- Front, left and rear skin of a small indoor guided trolley; a flat wall closes the right side later. 300 a year.
- Datum: vehicle middle at floor; x left, y rearward, z up, mm.
- Floor cover (top z 28) and deck (underside z 206): 340 × 400, corner radius 20.
- Inner plates' tabs, 10 × 2, reach the left wall at (y, z) ±141, 62; ±35.5, 129; upright at ±108, 95.
- Front fittings at (x, z): M18 sensors ±45, 189; M12 socket −13.5, 189; M16 switch 13.5, 189; 22 mm button −125, 179; 19 mm button 125, 179; lamps 49 × 13 at ±111.5, 95.5, on M3 studs 62 × 13; M4 bracket screws ±35.5, 59 and 72.5. The bracket holds a magnetic tape sensor 88 wide, z 20 to 40, 6 mm behind the front wall.
- Touchscreen case 110 × 66, centred at z 125, leaning back 15°. A sheet hood, welded in behind the front wall later, gives its recess a roof and two cheeks.
- Recessed M18 sensors look out at all four corners, x ±156, z 49.5.
- Left wall: hand opening 208 × 32 from z 150; radio on M3 studs at y ±20, z 193.

Three walls with many openings suit one laser-cut strip of 1.5 mm DC01, about 1,100 mm long. The corners are rolled to the 20 mm radius of deck and cover. Both ends stop at y ±172, 8 mm past the corners, so the butt welds to the right wall lie on flat metal and can be ground flush. Until then that side is open for the inner plates.

The screen needs no separate panel. A plate 126 mm wide is cut free by a slot, 1.5 mm wide at the sides and 3 mm along the top, and set back 15° on the brake before the corners are rolled. Its 111 × 67 opening leaves 0.5 mm round the case. The plate's top edge is later welded to the hood, which takes a push on the screen.

Each corner loses a notch 27 wide, 27 high and 20 deep, which gives the recessed sensors a free view. Holes for sensors, buttons and socket are 0.3 mm over their threads, and tab slots 0.25 mm over the tabs. The lower front edge also has a notch 93 mm wide and 7.5 mm high, in front of the tape sensor.

The part in CadQuery (millimetres):

```python
"""Shell. Front, left and rear wall in one strip with four rolled corners. The screen's plate is lanced from the front."""

import math
import cadquery as cq

WIDTH, LENGTH, CORNER_R = 340, 400, 20
BASE_Z = 25  # underside of the floor cover
BASE_T = 3
SHELL_H = 178
WALL, PLATE = 1.5, 2  # sheet of the skin, and of the inner frame
SHELL_Z = BASE_Z + BASE_T
SIDE_X, NOSE_Y = WIDTH / 2, LENGTH / 2
INNER_Y = NOSE_Y - WALL
SEAM_Y = 172  # butt welds of the flat right wall, ground flush
SIDES = (1, -1)  # left, right
ENDS = (-1, 1)  # front, rear
CORNERS = [(s, e) for e in ENDS for s in SIDES]
CLEAR = {3: 3.4, 4: 4.5, 5: 5.5, 6: 6.6}  # clearance holes for screws
ROW_Z, UPPER_SENSOR_X, SWITCH_X = 189, 45, 13.5
BUTTON_X, BUTTON_Z = 125, 179
PANEL_PLAY = 0.3  # panel holes over their threads
LAMP_X, LAMP_Z, LAMP_L, LAMP_W = 111.5, 95.5, 49, 13
LAMP_STUDS = (62, 13)
NOTCH_W, NOTCH_Z = 93, 35.5
GUIDE_SCREW_X, GUIDE_SCREW_Z = 35.5, (59, 72.5)
OPENING_W, OPENING_Z, OPENING_H, SCREEN_LEAN = 129, 82, 93, 15
LANCE = 1.5  # slot at each side of the sloping plate; the one along its top is twice as wide
SLOPE_L = OPENING_H - 2 * LANCE
SCREEN_UP = 44.5  # the screen's middle, along the slope
SCREEN_CASE = (110, 66, 22)
SCREEN_PLAY = 1
POCKET_X, POCKET_Y, POCKET_Z, POCKET_H = 143, NOSE_Y - CORNER_R, 36, 27
GRIP_L, GRIP_Z, GRIP_H = 208, 150, 32
RADIO_Z, RADIO_STUDS = 193, 40
TAB_L, TAB_PLAY = 10, 0.25
CASTOR_SHELF_Z, CASTOR_SHELF_TAB_Y = 61, 141
BULKHEAD_Y, BULKHEAD_TAB_Z = 108, 95
MID_SHELF_Z, MID_SHELF_TAB_Y = 128, 35.5
SENSOR_D = 18
START = dict(thread=22, collar=(26, 5), top=14, travel=3, deep=36)
STOP = dict(thread=19, collar=(22, 6), top=15, travel=4, deep=36, crown=(27, 1.5))
POWER = dict(thread=16, collar=(18, 2), top=2.3, travel=2.5, deep=33)
JACK_D = 12


def four(across, along, x=0, y=0):
    """The corners of a rectangle about (x, y)."""
    return [(x + s * across / 2, y + e * along / 2) for s, e in CORNERS]


LAMP_HOLES = [p for s in SIDES for p in four(*LAMP_STUDS, s * LAMP_X, LAMP_Z)]
GUIDE_HOLES = [(s * GUIDE_SCREW_X, z) for s in SIDES for z in GUIDE_SCREW_Z]
LEAN = math.radians(SCREEN_LEAN)
SCREEN_PLANE = cq.Plane(
    origin=(0, -NOSE_Y + SCREEN_UP * math.sin(LEAN), OPENING_Z + SCREEN_UP * math.cos(LEAN)),
    xDir=(1, 0, 0),
    normal=(0, -math.cos(LEAN), math.sin(LEAN)),
)

lance_z = OPENING_Z - 1
opening_top = OPENING_Z + OPENING_H

shell = (
    cq.Workplane("XY", origin=(0, 0, SHELL_Z))
    .rect(WIDTH, LENGTH)
    .extrude(SHELL_H)
    .edges("|Z")
    .fillet(CORNER_R)
    .faces("|Z")
    .shell(-WALL)
)
right_wall = cq.Workplane("XY", origin=(-SIDE_X, 0, SHELL_Z)).rect(4 * WALL, 2 * SEAM_Y).extrude(SHELL_H)
shell = shell.cut(right_wall)

# corner pockets
pockets = (
    cq.Workplane("XY", origin=(0, 0, POCKET_Z))
    .pushPoints(four(WIDTH, LENGTH))
    .rect(2 * (SIDE_X - POCKET_X), 2 * (NOSE_Y - POCKET_Y))
    .extrude(POCKET_H)
)
shell = shell.cut(pockets)

front_openings = (
    cq.Workplane("XZ", origin=(0, -NOSE_Y, 0))
    .pushPoints([(0, (lance_z + opening_top) / 2)])
    .rect(OPENING_W, opening_top - lance_z)
    .pushPoints([(0, NOTCH_Z / 2)])
    .rect(NOTCH_W, NOTCH_Z)
    .pushPoints([(s * LAMP_X, LAMP_Z) for s in SIDES])
    .slot2D(LAMP_L, LAMP_W)
    .pushPoints(LAMP_HOLES)
    .circle(3 / 2)
    .pushPoints(GUIDE_HOLES)
    .circle(CLEAR[4] / 2)
    .pushPoints([(s * UPPER_SENSOR_X, ROW_Z) for s in SIDES])
    .circle((SENSOR_D + PANEL_PLAY) / 2)
    .pushPoints([(-SWITCH_X, ROW_Z)])
    .circle((JACK_D + PANEL_PLAY) / 2)
    .pushPoints([(SWITCH_X, ROW_Z)])
    .circle((POWER["thread"] + PANEL_PLAY) / 2)
    .pushPoints([(-BUTTON_X, BUTTON_Z)])
    .circle((START["thread"] + PANEL_PLAY) / 2)
    .pushPoints([(BUTTON_X, BUTTON_Z)])
    .circle((STOP["thread"] + PANEL_PLAY) / 2)
    .extrude(-WALL)
)
shell = shell.cut(front_openings)

# the sloping plate
top_y, top_z = -NOSE_Y + SLOPE_L * math.sin(LEAN), OPENING_Z + SLOPE_L * math.cos(LEAN)
outside = (-NOSE_Y, OPENING_Z)
inside = (-INNER_Y, OPENING_Z - WALL * math.tan(LEAN / 2))
plate = (
    cq.Workplane("YZ")
    .polyline([
        (top_y, top_z),
        outside,
        (-NOSE_Y, lance_z),
        (-INNER_Y, lance_z),
        inside,
        (top_y + WALL * math.cos(LEAN), top_z - WALL * math.sin(LEAN)),
    ])
    .close()
    .extrude(OPENING_W / 2 - LANCE, both=True)
    .edges(cq.selectors.NearestToPointSelector((0, *inside)))
    .fillet(WALL)
    .edges(cq.selectors.NearestToPointSelector((0, *outside)))
    .fillet(2 * WALL)
)
shell = shell.union(plate)

screen = (
    cq.Workplane(SCREEN_PLANE)
    .rect(SCREEN_CASE[0] + SCREEN_PLAY, SCREEN_CASE[1] + SCREEN_PLAY)
    .extrude(-WALL)
)
shell = shell.cut(screen)

# the grip, the slots for the inner frame's tabs and the radio's studs
shelf_tabs = [(CASTOR_SHELF_TAB_Y, CASTOR_SHELF_Z), (MID_SHELF_TAB_Y, MID_SHELF_Z)]
side_openings = (
    cq.Workplane("YZ", origin=(SIDE_X, 0, 0))
    .pushPoints([(0, GRIP_Z + GRIP_H / 2)])
    .rect(GRIP_L, GRIP_H)
    .pushPoints([(e * y, z + PLATE / 2) for e in ENDS for y, z in shelf_tabs])
    .rect(TAB_L + TAB_PLAY, PLATE + TAB_PLAY)
    .pushPoints([(e * BULKHEAD_Y, BULKHEAD_TAB_Z) for e in ENDS])
    .rect(PLATE + TAB_PLAY, TAB_L + TAB_PLAY)
    .pushPoints([(e * RADIO_STUDS / 2, RADIO_Z) for e in ENDS])
    .circle(3 / 2)
    .extrude(-WALL)
)
shell = shell.cut(side_openings)

result = shell
```
